The wrist of a robot swings in a fork. This is its fixed pivot on the geared side; the reducer sits inside it. Datum: wrist centre, z outward along the pivot axis, sizes in mm.

- Bearing in the wrist: 50 × 65 × 7, from z 26 to 33. Touch only its inner ring, up to 54.8 diameter. The pivot must go in and come out by hand.
- Wrist opening beyond it: 64 diameter, to z 40.
- Fork: z 42 to 52, bore 65, six M3 threads on a 72 circle.
- Reducer's fixed ring: 60 diameter, seated at z 45, twelve M3 on 54. Its cup, 43 diameter, runs inward through the pivot and must be centred within 0.02.
- Outer cap: on z 58, spigot 60 diameter, 3 long, sharing the fork's screws.

Radial load 360 N, torque 42 N·m at peak. Sixty a year.

Centring decides this part. The bearing seat and the fork spigot are turned from C45 bar in one chucking; then soft jaws grip those surfaces while the reducer's seat is bored.

The journal is 49.99 mm, 0.01 mm under the bearing's bore, so it slides in by hand and no force crosses the balls. A 54 mm shoulder stops the inner ring without touching the outer one. Next comes a 63 mm length, which clears the wrist's opening by 0.5 mm all round, then a 64.96 mm spigot in the fork.

The bore is 45 mm, 1 mm clear of the cup on each side. That leaves 2.5 mm of wall under the journal, a reason for steel.

A 78 mm flange, 6 mm thick, takes the six screws. At 3 kN each they pass 6 × 3 kN × 0.15 × 36 mm = 97 N·m. The 60 mm seat runs out to z 58, so the cap centres in the same bore as the ring.

CAD program (OpenSCAD, mm):

```openscad
// Pitch trunnion.

$fn = 192;
eps = 0.01;

CLEAR_3 = 3.4;  // clearance hole
LEAD_IN = 0.5;  // chamfer at seats and spigots
SLIP = 0.04;  // play of a spigot in its seat, taken off the spigot
CUP_OD = 60;
CUP_CIRCLE = 54;
CUP_COUNT = 12;
BIG_BEARING = [50, 65, 7];  // bore, outside, width
FORK_IN = 42;
FORK_OUT = 52;
BEARING_Y = 26;
TRUNNION_D = 65;
TRUNNION_OD = 78;
TRUNNION_FLANGE = 6;
TRUNNION_BORE = 45;
PITCH_SPLINE_Y = 45;
TRUNNION_PLAY = 0.01;  // play of the journal in the bearing's bore, taken off the journal; it is pushed in by hand, with mounting paste, until its shoulder meets the inner ring

CAP_Z = FORK_OUT + TRUNNION_FLANGE;
JOURNAL_R = (BIG_BEARING[0] - TRUNNION_PLAY) / 2;
SPIGOT_R = (TRUNNION_D - SLIP) / 2;

TRUNNION_PROFILE = [
    [TRUNNION_BORE / 2, BEARING_Y, 0.3],
    [JOURNAL_R, BEARING_Y, LEAD_IN],
    [JOURNAL_R, BEARING_Y + BIG_BEARING[2]],
    [27, BEARING_Y + BIG_BEARING[2]],
    [27, BEARING_Y + 8],
    [31.5, BEARING_Y + 8, LEAD_IN],
    [31.5, FORK_IN - 1],
    [SPIGOT_R, FORK_IN - 1, LEAD_IN],
    [SPIGOT_R, FORK_OUT],
    [TRUNNION_OD / 2, FORK_OUT],
    [TRUNNION_OD / 2, CAP_Z, 0.3],
    [CUP_OD / 2, CAP_Z, LEAD_IN],
    [CUP_OD / 2, PITCH_SPLINE_Y],
    [TRUNNION_BORE / 2, PITCH_SPLINE_Y, 0.3]
];

function xy(corner) = [corner[0], corner[1]];
function step(from, to, distance) = from + distance * (to - from) / norm(to - from);

// A lathe profile of [radius, z] or [radius, z, chamfer] corners, with the chamfers drawn out.
function chamfered(profile) = let (n = len(profile)) [
    for (i = [0 : n - 1])
        let (corner = profile[i], before = profile[(i + n - 1) % n], after = profile[(i + 1) % n])
        each len(corner) == 2
            ? [corner]
            : [for (toward = [before, after]) step(xy(corner), xy(toward), corner[2])]
];

module turn(profile) {
    rotate_extrude() polygon(chamfered(profile));
}

module ring(circle, count, start = 0) {
    for (k = [0 : count - 1])
        rotate([0, 0, start + 360 * k / count])
            translate([circle / 2, 0, 0])
                children();
}

// A hole that goes down from z = 0.
module hole(diameter, depth) {
    translate([0, 0, -depth])
        cylinder(d = diameter, h = depth + eps);
}

difference() {
    turn(TRUNNION_PROFILE);

    translate([0, 0, CAP_Z])
        ring(72, 6, 30)
            hole(CLEAR_3, TRUNNION_FLANGE + eps);

    translate([0, 0, PITCH_SPLINE_Y])
        ring(CUP_CIRCLE, CUP_COUNT)
            hole(3, 6.5);
}
```
